This part closes the back of a meat hopper and holds two drives; 300 a year. Heights are from the top of the supporting rail, sideways sizes from the centreline.

- The rail is 50 mm wide, flush with the part's rear face, with M10 bolts at ±155 mm, 25 mm forward of that face.
- The hopper's 3 mm skin meets the front: outside radius 230 mm about height 380, straight sides up to 740. A trough of 50 mm outside radius lies about height 110.
- Turned bosses, 89.8 mm across, are welded in at heights 110 and 380.
- Around the lower boss, four M10 screws at 80 mm radius, 25° above and below horizontal, hold a bearing box. It pulls backward with 10 kN.
- Cabinet flanges lie on the rear face out to ±235 mm.
- A hinge block sits against the hopper's left side from height 713 up.

Meat and washing water touch the front.

The 10 kN pull sets the thickness. Each screw takes 2.5 kN, at most 30 mm from the trough's weld: 75 N m. On a strip 60 mm wide, 8 mm sheet sees 117 MPa, while 6 mm would see 208 MPa, about the yield of 304.

The part is one laser-cut blank of 8 mm 304, 470 mm wide, so the cabinet flanges are backed to their edges. The bottom is folded forward into a 48 mm foot with an 8 mm inside radius. This saves welding on an angle, and the 11 mm bolt holes clear the bend by 3.5 mm. That is too near for holes cut in the blank, which folding 8 mm sheet would pull oval, so these two are drilled from below after folding.

The boss holes are 90.2 mm, which leaves 0.2 mm a side for fitting before welding. Four 11 mm holes take the bearing box's screws. The upper left corner is cut back 5 mm from height 713, so the hinge block can lie against the hopper's side.

The part in CadQuery (millimetres):

```python
"""Rear wall."""

import math
import cadquery as cq

TUBE = 50
TOP = 615
FOOT_BOLT_X = 155
WIDTH = 470
RIM = 1355
WALL, WALL_BEND, FOOT = 8, 8, 48  # the wall carries the bearing box's pull of 10 kN
BOWL_R = 230
PADDLE_Z, SCREW_Z = 995, 725
BOSS_D = 90
BOLT_R, BOX_BOLT_ANGLE = 80, 25
HINGE_Z = 1338
BLOCK_W = 25
BLOCK_H = 20
M10_CLEAR = 11


def polar(r, *angles):
    return [(r * math.cos(math.radians(a)), r * math.sin(math.radians(a))) for a in angles]


BOX_BOLTS = polar(BOLT_R, BOX_BOLT_ANGLE, -BOX_BOLT_ANGLE, 180 + BOX_BOLT_ANGLE, 180 - BOX_BOLT_ANGLE)

bend = WALL + WALL_BEND  # outside radius

# Sheet folded into the wall and its foot
wall = (
    cq.Workplane("YZ")
    .moveTo(0, RIM - TOP)
    .lineTo(0, bend)
    .tangentArcPoint((-bend, 0), relative=False)
    .lineTo(-FOOT, 0)
    .lineTo(-FOOT, WALL)
    .lineTo(-bend, WALL)
    .tangentArcPoint((-WALL, bend), relative=False)
    .lineTo(-WALL, RIM - TOP)
    .close()
    .extrude(WIDTH / 2, both=True)
)

# seat of the hinge block
seat = cq.Workplane("XY").box(BLOCK_W, 2 * WALL, 2 * BLOCK_H, centered=(False, True, False)).translate(
    (-BOWL_R - BLOCK_W, 0, HINGE_Z - BLOCK_H / 2 - TOP)
)
wall = wall.cut(seat)

# Holes for the bosses and the bolts of the box
wall = (
    wall.copyWorkplane(cq.Workplane("XZ", origin=(0, -WALL, 0)))
    .pushPoints([(0, PADDLE_Z - TOP), (0, SCREW_Z - TOP)])
    .hole(BOSS_D + 0.2)
    .copyWorkplane(cq.Workplane("XZ", origin=(0, -WALL, 0)))
    .pushPoints([(x, SCREW_Z + z - TOP) for x, z in BOX_BOLTS])
    .hole(M10_CLEAR)
)

# Bolt holes in the foot
wall = (
    wall.copyWorkplane(cq.Workplane("XY", origin=(0, -TUBE / 2, WALL)))
    .pushPoints([(-FOOT_BOLT_X, 0), (FOOT_BOLT_X, 0)])
    .hole(M10_CLEAR)
)

result = wall
```
